- Connects one end of an AA cell to the circuit board above it, in a toy's remote. Four per set: 400,000 a year.
- Datum: the cell's axis; y up, x across.
- Cell: 14.3 across; its plus pip is 5.1 across and 1.2 high.
- The bay's end wall has two upright slots that face each other, 0.35 wide, their bottoms at x ±5.6. Lips 0.9 wide cover them; they open downward.
- Bay roof at y 7.25, with a hole 1.1 × 1.6 centred at x 4.9, on the side toward the other cell. That side is reversed for half of the contacts.
- Board: from y 8.55 to 9.75, with a 1.5 mm hole above that one; it is soldered on top.
- At minus ends a coil spring is soldered to the contact and presses with about 6 N.
- 80 mA at 3 V; damp hands, leaking cells.

The slots hold the contact flat against the wall and the spring gives the pressure, so the contact itself needs no bends. It is a flat blank, 0.3 thick to slide in the 0.35 slots and 11 wide, which leaves 0.1 mm at each edge. At 400,000 a year it is punched from strip in one stroke.

A tab, 1.2 wide, rises from one edge at x 4.9, through roof and board, and ends 1 mm above the board for the solder. The shoulder beside it stops under the roof at y 7.2, so the tab always stands equally high.

Half of the contacts need the tab on the other side. As the blank is flat, it is simply turned over, and one tool serves all four.

Phosphor bronze conducts well and keeps its shape under the spring. Nickel plating resists damp and cell leakage, and takes solder. The other corners are cut off by 0.5 mm to enter the slots, and tumbling removes the burr.

The part in build123d (millimetres):

```python
"""Cell contact. Its tab is soldered into the board.."""

from build123d import *

PAD_BOARD = 1.2
PAD_BOARD_Z = 3.2
BAY_ROOF = 1.9
AA_D = 14.3
CONTACT = (11, 0.3)
CONTACT_TAB = 1.2
JOINT_HIGH = 1
AA_Z = BAY_ROOF - AA_D / 2 - 0.1
MAT_Z = PAD_BOARD_Z + PAD_BOARD


def contact_outline():
    """Its shoulder stops on the bay's roof. Turned over, it serves the other cell."""
    half, shoulder, top = CONTACT[0] / 2, BAY_ROOF - AA_Z - 0.05, MAT_Z + JOINT_HIGH - AA_Z
    return [(half - 0.5, -half), (half, 0.5 - half), (half, top), (half - CONTACT_TAB, top), (half - CONTACT_TAB, shoulder), (0.5 - half, shoulder), (-half, shoulder - 0.5), (-half, 0.5 - half), (0.5 - half, -half)]


with BuildPart() as contact:
    with BuildSketch():
        Polygon(*contact_outline(), align=None)
    extrude(amount=CONTACT[1], dir=(0, 0, 1))

result = contact.part
```
